- Covers the motor, encoder and cables at the back of a robot arm's elbow.
- Datum: elbow axis, mid-width; x back, y up, z across. The forearm's roll axis is level at y 60.
- Elbow housing: 72 wide, with a 72 mm barrel about the roll axis, x −56 to 12. M3 threads in its rear face at y 81.2, z ±19.1.
- Encoder and moving cables behind it reach x 30.
- In front, the forearm's collar, 84 mm in diameter, turns from x −57 forward.
- The upper arm's end, radius 56 about the datum, lies outside z ±37. With the elbow folded to its metal stop, its upper edge is a tangent to that radius, rising 37° to the rear. Between z ±37 the arm's core then stands behind the hood: its face is at about x 58 up to y 66, and leans forward 32° above that.
- Customers see and may touch it; wiped daily. 60 needed a year.

The shape has to change from the collar's circle in front to a low rounded back, with cut-outs for a swinging arm. That suits printing in PA12, with no tool to pay for; it is then painted white.

At x −56 the hood is an 84 mm circle about the roll axis, so it meets the collar 1 mm away and the line runs on. From there it swells to 92 mm wide and falls to the rear at x 56, which leaves room for the cables and clears the folded arm's core by 1.7 mm.

A bore of radius 57 clears the upper arm's end by 1 mm. Both sides are flattened to z ±36 below a line that rises 40°, 3° more than the arm's edge at its stop, so the folded arm passes outside them.

The wall is 2.5 mm. Two M3 screws at the bottom of deep wells hold it to the housing. They are reached from behind, so the encoder can be inspected without opening the arm. Its reader board can't be changed that way: the cables run through it, and a bearing bonded to their sleeve traps it.

On the two wells alone, the front would be too springy to be touched and wiped: they are tubes of 9.5 by 6.2 mm with 18 mm free, and 15 N on top at x −50 bends them by 7.5 × 74 × 18 / (1700 × 327) = 0.018 rad, which would move the lower edge 1.3 mm toward the upper arm's end, over a gap of 1 mm. So a rib inside the crown, from x −55 to −51, reaches in to radius 36.3 about the roll axis, and the housing's barrel stops it after 0.3 mm. The lower edge moves about as far, and keeps 0.7 mm. If the print or the paint closes the rib's gap, the front just rests on the barrel from the start.

The model, in CadQuery:

```python
"""Elbow hood."""

import math
import cadquery as cq

CLEAR = {2: 2.4, 2.5: 2.9, 3: 3.4, 4: 4.5, 5: 5.5, 6: 6.6, 8: 9, 10: 11}
COUNTERBORE = {3: 6.2, 4: 7.6, 5: 9.2}
ELBOW_OFFSET = 60
RANGES = {"J1": (-175, 175), "J2": (-65, 115), "J3": (-120, 50), "J4": (-175, 175), "J5": (-210, 30), "J6": (-180, 180)}
BELT_3_LEAN = 7
RUN_GAP = 1
UPPER_W = 74
ELBOW_R = 56
COVER_WALL, COVER_SEAT = 2.5, 3
ELBOW_W = UPPER_W - 2 * RUN_GAP
ELBOW_BACK = 12
READER_R, HOOD_BOSSES, HOOD_SPARE = 28.5, (-42, 42), 3
HOOD = [(-56, 42, 18, 102, 2), (-38, 44, 12, 103, 2.2), (-15, 46, 4, 104, 2.5), (8, 46, -2, 102, 2.6), (28, 44, -6, 94, 2.6), (42, 41, -8, 83, 2.6), (51, 36, -6, 70, 2.6), (56, 27, 2, 54, 2.4)]
RIB_X, RIB_GAP = (-55, -51), 0.3  # a rib in the crown, and its gap over the housing's barrel, which stops it when the front is pressed


def polar(r, degrees, at=(0, 0)):
    return at[0] + r * math.cos(math.radians(degrees)), at[1] + r * math.sin(math.radians(degrees))


def block(x0, x1, y0, y1, z0, z1):
    return cq.Workplane("XY").box(x1 - x0, y1 - y0, z1 - z0, centered=False).translate((x0, y0, z0))


def rounds(points, d, z0, z1, plane="XY"):
    """Cylinders between two levels of a plane."""
    return cq.Workplane(plane).workplane(offset=z0).pushPoints(points).circle(d / 2).extrude(z1 - z0)


O = [(0, 0)]
ROLL = cq.Plane(origin=(0, ELBOW_OFFSET, 0), xDir=(0, 1, 0), normal=(1, 0, 0))  # along the J4 axis, rearward
HOOD_SCREWS = [polar(READER_R, a) for a in HOOD_BOSSES]


def hood_body(wall):
    """The hood's outside, or with a wall the room in it."""
    sections = []
    for k, (x, half, bottom, top, n) in enumerate(HOOD):
        x += -wall if k == 0 else -wall * (k / (len(HOOD) - 1)) ** 2
        swell = lambda c: math.copysign(abs(c) ** (2 / n), c)
        ring = [(x, (top + bottom) / 2 + ((top - bottom) / 2 - wall) * swell(s), (half - wall) * swell(c)) for c, s in (polar(1, a) for a in range(-90, 270, 20))]
        edge = cq.Edge.makeSpline([cq.Vector(*q) for q in ring], periodic=True, parameters=list(range(len(ring) + 1)))
        sections.append(cq.Wire.assembleEdges([edge]))
    return cq.Workplane(obj=cq.Solid.makeLoft(sections))


def cheek_relief(body, wall):
    """Flats on both sides of the hood, where the upper arm's cheeks pass when J3 runs into its stop."""
    for side in (-1, 1):
        z0, z1 = sorted((side * (ELBOW_W / 2 - wall), side * ELBOW_W))
        swept = block(-150, ELBOW_R + RUN_GAP + wall, -150, 0, z0, z1)
        body = body.cut(swept.rotate((0, 0, 0), (0, 0, 1), BELT_3_LEAN + HOOD_SPARE - RANGES["J3"][0]))
    return body


half = ELBOW_W / 2 + 0.5
room = (
    cheek_relief(hood_body(COVER_WALL), COVER_WALL)
    .cut(rounds(HOOD_SCREWS, 9.5, ELBOW_BACK, 80, ROLL))
    .cut(block(*RIB_X, ELBOW_OFFSET, 120, -60, 60))  # leaves the rib
)
result = (
    cheek_relief(hood_body(0), 0)
    .cut(room)
    .cut(rounds(O, 2 * (ELBOW_R + RUN_GAP), -60, 60))
    .cut(block(0, 80, -20, 24, -60, 60))
    .cut(block(-80, ELBOW_BACK, -20, ELBOW_OFFSET + 16, -half, half))
    .cut(rounds(O, ELBOW_W + 2 * RIB_GAP, -60, 0, ROLL))  # opens the rib for the barrel
    .cut(rounds(HOOD_SCREWS, COUNTERBORE[3], ELBOW_BACK + COVER_SEAT, 80, ROLL))
    .cut(rounds(HOOD_SCREWS, CLEAR[3], ELBOW_BACK, ELBOW_BACK + COVER_SEAT, ROLL))
)
```
